- Lets the user change the 9 V block in a hand-held radio transmitter without opening its lid. Five a year.
- Datum: middle of the case's lower edge, on the plane where the lid meets the case; heights up from there.
- Lid: 3 mm thick, its outer edge chamfered 0.8 mm. Its opening is 74.6 mm wide and runs from the lower edge up to 32.3.
- The case has M3 threaded inserts, 5 mm deep, 31 mm to each side at height 16.
- The battery's pocket is 51.8 mm wide and reaches up to 29.3. The battery, 47 g, lies 0.4 mm behind the plane and must not fall out when the transmitter is dropped or shaken.
- It should look like part of the lid, which is brown plastic.

A mould makes no sense for five doors a year, so I print this one in brown PETG, which is tough enough for a drop.

It is a plain plate, 74 × 32 × 3 mm. That leaves 0.3 mm to the lid at the sides and top, lets the door drop in without filing, and makes it flush with the lid outside. It covers the pocket with 11 mm to spare on each side, and holds the battery directly, with 0.4 mm of play, so it needs no clip or foam.

Two M3 screws in 3.4 mm holes hold it. I prefer them to a printed snap, which would wear with each change of battery and could spring open in a fall.

The lower outer edge carries the lid's 0.8 mm chamfer on, so the line isn't broken. Printed with the outer face on the bed, the door gets a smooth front and needs no support.

CAD program (build123d, mm):

```python
"""Battery door. The brief's datum is at y = 52 here; y points out of the case through the door, z up."""

from build123d import *

CLEAR = {2: 2.4, 3: 3.4, 4: 4.5, 5: 5.5, 6: 6.6}
WAYS = {"+X": (1, 0, 0), "-X": (-1, 0, 0), "+Y": (0, 1, 0), "-Y": (0, -1, 0), "+Z": (0, 0, 1), "-Z": (0, 0, -1)}


def at(x, y, z, out="+Z"):
    """The seat of a fastener, with its head toward out."""
    return Plane((x, y, z), z_dir=WAYS.get(out, out)).location


def span(size, middle=0):
    return middle - size / 2, middle + size / 2


BOX_W = 120
BOX_H = 147
BOX_D = 52
BOX_R = 4
LID_T = 3
DOOR_W = 74
DOOR_H = 32
DOOR_PITCH = 62
DOOR_SCREWS = [at(x, BOX_D + LID_T, DOOR_H / 2, "+Y") for x in span(DOOR_PITCH)]


def slab(xs, ys, zs, mode=Mode.ADD):
    with Locations((sum(xs) / 2, sum(ys) / 2, sum(zs) / 2)):
        Box(*(abs(b - a) for a, b in (xs, ys, zs)), mode=mode)


def drill(seats, d, depth=8):
    with Locations(*seats):
        Cylinder(d / 2, 2 * depth, mode=Mode.SUBTRACT)


def box_outline(y, inset=0):
    with BuildSketch(Plane((0, y, BOX_H / 2), (-1, 0, 0), (0, 1, 0))) as outline:
        RectangleRounded(BOX_W - 2 * inset, BOX_H - 2 * inset, BOX_R - inset)
    return outline.sketch


def cover_blank():
    """Lid and door together."""
    blank = extrude(box_outline(BOX_D), LID_T)
    chamfer(blank.edges().group_by(Axis.Y)[-1], 0.8)


with BuildPart() as door:
    cover_blank()
    slab(span(DOOR_W), (BOX_D, BOX_D + LID_T), (0, DOOR_H), Mode.INTERSECT)
    drill(DOOR_SCREWS, CLEAR[3])

result = door.part
```
